An operator sets the drag of a welding wire spool by hand, by pressing a spring of 28 mm outside diameter more or less against the brake, with about 70 N in the normal setting and 1,000 spools a year to equip. The fixed spindle ends in an M10 thread 33 mm long; measured back from its tip, the spring's end stands at 19 mm, and the turning hub surrounds it with a 36 mm bore whose mouth is at 13 mm. No drag reaches the adjuster, but it must be easy to grip in gloves while the hub turns round it.

The adjuster is a thick round nut, and acetal suits it: it turns smoothly on the steel thread and is light to machine from rod. The 70 N spring load is small for an M10 thread engaged over 19 mm.

At 34 mm across it covers the spring's end and still has 1 mm of air inside the hub's bore. It is 23 mm long, so 17 mm stand out of the hub. Over the outer 12 mm, two flats leave a grip 18 mm wide. At the normal setting they start 5 mm outside the hub's mouth, so fingers stay clear of the turning edge. Each turn inward takes 1.5 mm of that, and after three, at nearly 100 N, only 0.5 mm is left. There the knob as drawn fails the need to be gripped while the hub turns, and the spool must be stopped before the drag is set that high. To mend this, the knob must become 4.5 mm longer, 27.5 mm in all, with the thread still right through and the flats on its new outer 12 mm; they then start 9.5 mm outside the mouth at the normal setting, and still 5 mm after three turns.

The thread goes right through and lets the spindle's tip move inside as the knob is screwed in. One turn moves it 1.5 mm and changes the force by about 9 N, which is fine enough to set by feel.

The part in FreeCAD (millimetres):

```python
"""Brake knob. z runs outward along the spindle from its foot: the spindle's tip stands at z = 150, and the hub's mouth at 137."""

import FreeCAD as App
import Part
from FreeCAD import Vector

BRAKE_SPRING_FITTED = 28
HUB_FLOOR = 100
KNOB_FACE = HUB_FLOOR + 3 + BRAKE_SPRING_FITTED
KNOB_END = 154

knob = Part.makeCylinder(34 / 2, KNOB_END - KNOB_FACE, Vector(0, 0, KNOB_FACE))
knob = knob.makeChamfer(1, [e for e in knob.Edges if isinstance(e.Curve, Part.Circle)])

# The M10 thread, 26 deep, runs right through the knob
thread = Part.makeCylinder(10 / 2, 26, Vector(0, 0, KNOB_END), Vector(0, 0, -1))

# All that stands outside the two flats is milled off
flats = [Part.makeBox(9, 40, 16, Vector(x, -20, KNOB_END - 4 - 8)) for x in (9, -18)]

result = knob.cut([thread, *flats])
Part.show(result)
```
